Inside a small angle sensor, the rotor turns a spring wiper with the machine's shaft. Heights are in mm above the circuit board; x and y start at the shaft axis, with the shaft's flat facing +x.

Requirements:
- Slide by hand onto a 4 mm shaft, 3.0 mm over the flat, and turn with it against up to 2 mN m.
- Run in two 4.8 mm bores: the base's, from a step at z 0.3 up to 0.95, and the cover's, from z 1.7 to 2.2.
- Stay trapped between them and turn endlessly. The free radius under the cover is 4.9 mm.
- Carry a 0.1 mm thick metal wiper with its upper face at z 1.35. The wiper centres itself on the hub by a closed ring, 4.66 mm inside. It has 0.7 mm holes at (1.8, 3.7) and (−1.8, −2.9), and its fingers spring from y 3.1 and −2.3.
- Clear the carbon print at z 0.98.
- Take about 0.2 N upwards from the fingers.
- 100,000 a year, −20 to +70 °C.

PA6 melts neatly, which suits fixing a wiper this thin. It rubs on a cover of the same plastic, so wear there is to be tested. The rotor is injection moulded with a D-shaped core.

The hub is 4.6 mm, 0.1 mm clear a side in the bores and 0.03 mm in the wiper's ring, so it can swell a little in damp air, by 1.3% before the ring grips it. It ends at 0.4 mm, 0.1 mm above the step. The hole is 4.05 mm and 3.05 mm over the flat; that hand fit costs up to 1.7° of play each way.

A 0.35 mm flange fills the height between wiper and cover and traps the rotor. Two ears reach out to radius 4.7 mm and back the wiper right up to the finger roots. On each ear a 0.6 mm peg passes through the wiper and is melted into a head 1.2 mm across and 0.1 mm high. The heads clear the print by 0.17 mm, and by 0.07 mm with the rotor down on its step. The gate sits behind the flat, where the hub is thickest.

The part in CadQuery (millimetres):

```python
"""Rotor."""

import cadquery as cq

WIDTH = 11
HEIGHT = 2.2
ROOF = 0.5
PIP_D = 0.3
BASE_T = 0.95
STEP_Z = 0.3
RING_IN = 2.65
RING_OUT = 3.45
RING_R = (RING_IN + RING_OUT) / 2
TRACK_IN = 3.7
TRACK_OUT = 4.9
TRACK_T = 0.03  # carbon over silver, as at the track's ends; the live arc is carbon alone, half as thick
TRACK_R = (TRACK_IN + TRACK_OUT) / 2
SHAFT_D, SHAFT_FLAT = 4.05, 3.05  # takes a standard 4 mm D shaft, 3 mm over the flat
HUB_D = 4.6
MARK_X, MARK_D, MARK_DEPTH = 1.8, 1.1, 0.1
END_PLAY = 0.1  # the hub ends this far above the base's step, short of the board
FLANGE_D, FLANGE_T, EAR_R, SPOKE_W = 5.4, 0.35, 4.7, 1.2
PEG_X, PEG_BACK, PEG_D, STAKE_D, STAKE_H = 1.8, 0.7, 0.6, 1.2, 0.1  # a peg close behind each knee
FLANGE_Z = HEIGHT - ROOF - FLANGE_T
WIPER_T = 0.1
PEG_HOLE_D = 0.7
FINGER_RUN = 3
ROOT_L = 0.1
BRUSHES = [(TRACK_R, 3, FINGER_RUN, BASE_T + TRACK_T, 0), (RING_R, 2, 2.2, BASE_T + TRACK_T, 180)]
PEGS = [(way * PEG_X, way * (knee + PEG_BACK)) for way, (_, _, knee, _, _) in zip((1, -1), BRUSHES)]


def shaft_section():
    return (
        cq.Sketch()
        .circle(SHAFT_D / 2)
        .push([(SHAFT_FLAT, 0)])
        .rect(SHAFT_D, SHAFT_D, mode="s")
        .reset()
    )


def ear_plan(radius):
    """A disc with a spoke to each side, and an ear behind each brush's knee."""
    ears = [
        cq.Location((0, 0, 0), (0, 0, 1), turn)
        * cq.Location((WIDTH / 2, knee + ROOT_L + WIDTH / 2, 0))
        for _, _, knee, _, turn in BRUSHES
    ]
    return (
        cq.Sketch()
        .circle(radius)
        .rect(SPOKE_W, WIDTH)
        .push(ears)
        .rect(WIDTH, WIDTH)
        .reset()
        .circle(EAR_R, mode="i")
        .clean()
    )


staked = True

rotor = (
    cq.Workplane("XY", origin=(0, 0, STEP_Z + END_PLAY))
    .circle(HUB_D / 2)
    .extrude(HEIGHT - STEP_Z - END_PLAY)
)

# Flange, with two ears that back the wiper as far as its knees
flange = (
    cq.Workplane("XY", origin=(0, 0, FLANGE_Z))
    .placeSketch(ear_plan(FLANGE_D / 2))
    .extrude(FLANGE_T)
)
shaft = cq.Workplane("XY").placeSketch(shaft_section()).extrude(HEIGHT)
rotor = rotor.union(flange).cut(shaft)

# Gate dimple behind the flat
mark = cq.Workplane("XY", origin=(MARK_X, 0, HEIGHT - MARK_DEPTH))
rotor = rotor.cut(mark.circle(MARK_D / 2).extrude(MARK_DEPTH))
rotor = rotor.union(mark.circle(PIP_D / 2).extrude(MARK_DEPTH / 2))

# Pegs through the wiper; staking fills its holes and forms the heads
blank_l = (WIPER_T * PEG_HOLE_D ** 2 + STAKE_H * STAKE_D ** 2) / PEG_D ** 2
peg_d, peg_l = (PEG_HOLE_D, WIPER_T) if staked else (PEG_D, blank_l)
peg_ends = cq.Workplane("XY", origin=(0, 0, FLANGE_Z - peg_l)).pushPoints(PEGS)
rotor = rotor.union(peg_ends.circle(peg_d / 2).extrude(peg_l))
if staked:
    rotor = rotor.union(peg_ends.circle(STAKE_D / 2).extrude(-STAKE_H))

result = rotor
```
